Please design the link between a robot arm's shoulder and elbow housings, 1,000 a year. The housings end in coaxial collars that face each other, 427 mm apart.

| | Shoulder | Elbow |
|---|---|---|
| Collar outside | 151 mm | 116 mm |
| Socket | 130 × 12 mm | 99 × 10 mm |
| Radial screws | 16 M5 from 11.25° | 12 M4 from 15° |
| Thread centre below collar end | 5.3 mm | 4.3 mm |
| O-ring in the socket's corner | 1.5 mm | 1 mm |
| Pin at 0° | 5 mm at 59.7 mm radius, 7 mm in | 4 mm at 45.2 mm radius, 6 mm in |

Bending reaches 433 N m at the shoulder. The forearm folds past, so within 200 mm of the elbow the link must stay inside 70 mm radius. A harness with a plug 28 mm wide is drawn through. Every gram here loads the shoulder.

A closed round tube is stiff in bending and twist for its weight, and leaves the middle free for the harness. I cast it in A356 in a metal die round a sand core, because the inside widens behind both ends.

The outside falls from 151 mm to about 113 mm and returns to 116 mm at the elbow, well inside the forearm's way. The wall is 5.5 mm. At the narrowest place even the full 433 N m gives 433,000 / 47,800 = 9 MPa, so strength is no concern.

The ends thicken into spigots with walls of 10 and 8 mm, which give the radial screws their threads. Inside, cones of about 45° lead into them, so the section doesn't jump. Chamfers on the spigots press the O-rings.

The spigots are machined. The skin stops 0.2 mm short of each collar, so that the spigot bottoms first.

The model, in FreeCAD:

```python
"""Upper arm."""

import math
import FreeCAD as App
import Part
from FreeCAD import Vector

UPPER_ARM = 607
TUBE_GAP = 0.2  # at a fixed seam the spigot bottoms first
SEAM_FIT = 0.05  # off the radius of a seam's spigot, which the screws' cones centre
DRAW = 0.1  # a seam screw's thread lies this much nearer the collar's end than its countersink, so it draws the spigot home
PRESS = 0.01
PITCH = {4: 0.7, 5: 0.8}


class Seam:
    """A collar with a socket, the spigot that goes into it, and the band over their countersunk radial screws."""

    def __init__(self, r, band, bore, depth, floor, ring, screw, dowel, cord):
        self.r = r
        self.band = band
        self.bore = bore  # socket radius
        self.depth = depth
        self.floor = floor  # thickness of the socket's floor
        self.ring = ring  # inner radius of the spigot
        self.screw = screw  # thread, count
        self.dowel = dowel  # diameter, length
        self.cord = cord  # of the O-ring that the spigot's chamfer presses into the socket's corner

        self.crush = 1.4 * cord - SEAM_FIT
        self.screw_z = DRAW - band / 2
        self.dowel_r = (bore + ring) / 2 - 0.3
        self.dowel_in = dowel[1] - floor + 1
        self.angles = [(k + 0.5) * 360 / screw[1] for k in range(screw[1])]


LARGE_SEAM = Seam(75.5, 11, 65, 12, 6, 55, (5, 16), (5, 12), 1.5)
MEDIUM_SEAM = Seam(58, 9, 49.5, 10, 5, 41.5, (4, 12), (4, 10), 1)
LARGE_NECK_X = 103
MEDIUM_NECK_X = 77

UPPER_ROWS = ((142, 72.5), (182, 68.2), (223, 63.8), (263, 60.4), (304, 58.1), (365, 56.6), (445, 56.7))
UPPER_WALL = 5.5
UP = Vector(0, 0, 1)


def polar(r, angle, z=0):
    return Vector(r * math.cos(math.radians(angle)), r * math.sin(math.radians(angle)), z)


def chamfered(points):
    """A profile of (r, z) corners; a third number chamfers that corner."""
    corners = []
    for before, point, after in zip(points[-1:] + points[:-1], points, points[1:] + points[:1]):
        if len(point) == 2:
            corners.append(point)
        else:
            for other in (before, after):
                share = point[2] / math.hypot(other[0] - point[0], other[1] - point[1])
                corners.append((point[0] + (other[0] - point[0]) * share, point[1] + (other[1] - point[1]) * share))
    return corners


def spline(points):
    curve = Part.BSplineCurve()
    curve.interpolate([Vector(r, 0, z) for r, z in points])
    return curve.toShape()


def polyline(points):
    return Part.makePolygon([Vector(r, 0, z) for r, z in points])


def spigot_holes(s):
    """The threads go through a tube's wall, where the screws' locking compound seals them."""
    thread = s.screw[0]
    depth = s.bore - s.ring + 2 * PITCH[thread]
    holes = [Part.makeCylinder(thread / 2, depth, polar(s.bore, a, s.screw_z + DRAW), polar(-1, a)) for a in s.angles]

    # Blind dowel hole with the drill's point
    r = s.dowel[0] / 2 - PRESS
    depth = s.dowel_in + 1
    dowel = Part.makeCylinder(r, depth, Vector(s.dowel_r, 0, -s.depth), UP)
    point = Part.makeCone(r, 0, 0.6 * r, Vector(s.dowel_r, 0, depth - s.depth), UP)
    return holes + [dowel.fuse(point)]


TUBE_LAND = 4  # of the spigot's bore behind its shoulder


def tube_inside(a, b, outside, length, wall):
    """The cored wall between the two spigots."""
    run_a, run_b = TUBE_LAND + a.r - wall - a.ring, TUBE_LAND + b.r - wall - b.ring
    rows = [(r - wall, z) for r, z in outside]
    between = lambda p, q, z: (p[0] + (q[0] - p[0]) * (z - p[1]) / (q[1] - p[1]), z)
    return [between(rows[0], rows[1], run_a), *rows[1:-1], between(rows[-2], rows[-1], length - run_b)]


# A waisted arm tube between two necks; z = 0 is the end of the first.
a, b = LARGE_SEAM, MEDIUM_SEAM
length = UPPER_ARM - LARGE_NECK_X - MEDIUM_NECK_X
far_seam = App.Placement(Vector(0, 0, length), App.Rotation(Vector(1, 0, 0), 180))
outside = [(a.r, TUBE_GAP), *[(r, x - LARGE_NECK_X) for x, r in UPPER_ROWS], (b.r, length - TUBE_GAP)]
inside = tube_inside(a, b, outside, length, UPPER_WALL)

near = [outside[0], (a.bore - SEAM_FIT, TUBE_GAP), (a.bore - SEAM_FIT, -a.depth, a.crush), (a.ring, -a.depth), (a.ring, TUBE_LAND), inside[0]]
far = [outside[-1], (b.bore - SEAM_FIT, length - TUBE_GAP), (b.bore - SEAM_FIT, length + b.depth, b.crush), (b.ring, length + b.depth), (b.ring, length - TUBE_LAND), inside[-1]]

profile = Part.Wire([
    spline(outside),
    *polyline(chamfered(far)).Edges,
    spline(inside),
    *reversed(polyline(chamfered(near)).Edges),
])
tube = Part.Face(profile).revolve(Vector(0, 0, 0), UP, 360)

holes = spigot_holes(a) + [h.transformed(far_seam.toMatrix()) for h in spigot_holes(b)]
result = tube.cut(holes)
Part.show(result)
```
